A car's coil spring stands on the damper's housing by way of this part. Take the face under the spring's rubber pad as the datum.

- Housing: a 50 mm steel tube through the middle; the part is fixed to it for good.
- Rubber pad: 76 mm bore, 105 mm outside, with a 6 mm radius at its inner lower corner. It needs a flat ring below it and a round wall inside it, about 13 mm high.
- The spring's wire runs at 47 mm radius and pushes down with up to 7.9 kN. Its first 195° lie flat on the pad; from there it climbs on a rubber ramp.
- A dust boot's cuff, 57.4 mm across its inner ribs, slides on this part. Its lower edge starts 42 mm above the datum and must find a stop about 28 mm above it. The first deep stroke shifts the boot 18 mm up for good, so from then on the edge hangs 60 mm above the datum at full extension.
- Water, salt and stones.
- Yearly need: 200,000.

One pressing can do all three jobs: a flange for the pad, a wall to centre it, and a neck that is welded to the tube and guides the boot. I draw it from 3 mm S355 sheet, which welds to the tube and is painted with it.

The flange is 106 mm across and the wall 76 mm. The load sits 9 mm outside the wall, so if it is spread evenly the flange root sees 7,900 × 9 / (π × 76) = 298 N·mm per mm, or about 200 MPa. That is the best case. If the wire's flat 195° bore it all, the root would see 298 × 360 / 195 = 550 N·mm per mm, or about 370 MPa, just over the steel's yield of 355 MPa. The flange's own stiffness as a ring helps, but this sum doesn't show how much. So load a pressed sample to 7.9 kN through its own spring and pad before the part is released; if the flange stays bent, the sheet must be S420MC.

Above the wall a cone closes in to a neck of 56.4 mm outside and 50.4 mm inside. This slides over the tube before welding and leaves the cuff 0.5 mm of play a side. The cone is the cuff's stop. The neck ends 45.5 mm above the pad's face. Once the boot has shifted, the cuff hangs 14.5 mm clear of the neck at full extension. It can then sway until its ribs touch the tube, and on the way back they would catch on a square end, which stands 3.2 mm out from the tube. So the weld on that end is a fillet that covers the sheet's whole edge and runs 3 mm up the tube, a slope that leads the ribs back on. It must not bulge past the neck's outside, where the cuff has only its 0.5 mm of play. The model shows the part with this weld laid. No bend is tighter than 6 mm, two thicknesses, so the sheet bends without cracking. One draw would still tear it: the blank is about 145 mm across, 2.7 times the neck, and a single draw manages about twice. The neck comes down in two or three draws, and its closed end is then cut out.

CAD program (CadQuery, mm):

```python
"""Lower seat. Heights count from the flange's underside, 3 mm below the pad's face."""

import math

import cadquery as cq

TUBE_D = 50
SHEET = 3
SEAT_D = 106
SEAT_WALL_D = 76
SEAT_CONE, SEAT_H = (19, 31), 48.5  # heights of the cone's ends and of the neck
NECK_D = TUBE_D + 0.4 + 2 * SHEET  # slides over the tube before it is welded
SEAT_LINE = [(SEAT_D / 2, SHEET), (SEAT_WALL_D / 2, SHEET), (SEAT_WALL_D / 2, SEAT_CONE[0]), (NECK_D / 2, SEAT_CONE[1]), (NECK_D / 2, SEAT_H)]
SEAT_RADII = [2 * SHEET, 3.5 * SHEET, 2 * SHEET]
WELD_H = 3  # the weld runs so far up the tube from the neck's end

# the inner line keeps the sheet's thickness along the cone too
cone_angle = math.atan2((SEAT_WALL_D - NECK_D) / 2, SEAT_CONE[1] - SEAT_CONE[0])
drop = SHEET * math.tan(cone_angle / 2)
INNER_LINE = [
    (SEAT_D / 2, 0),
    (SEAT_WALL_D / 2 - SHEET, 0),
    (SEAT_WALL_D / 2 - SHEET, SEAT_CONE[0] - drop),
    (NECK_D / 2 - SHEET, SEAT_CONE[1] - drop),
    (NECK_D / 2 - SHEET, SEAT_H),
]
INNER_RADII = [SEAT_RADII[0] + SHEET, SEAT_RADII[1] - SHEET, SEAT_RADII[2] + SHEET]

section = cq.Sketch().polygon(SEAT_LINE + INNER_LINE[::-1] + SEAT_LINE[:1])
corners = SEAT_LINE[1:-1] + INNER_LINE[1:-1]
for (x, z), radius in zip(corners, SEAT_RADII + INNER_RADII):
    section = section.reset().vertices(cq.selectors.NearestToPointSelector((x, z, 0))).fillet(radius)
section.reset()

seat = cq.Workplane("XZ").placeSketch(section).revolve(360, (0, 0, 0), (0, 1, 0))

# laid once the neck is on the tube; its slope leads the boot's ribs back on
WELD_LINE = [(TUBE_D / 2, SEAT_H), (NECK_D / 2, SEAT_H), (TUBE_D / 2, SEAT_H + WELD_H)]
weld = cq.Workplane("XZ").polyline(WELD_LINE).close().revolve(360, (0, 0, 0), (0, 1, 0))

result = seat.union(weld)
```
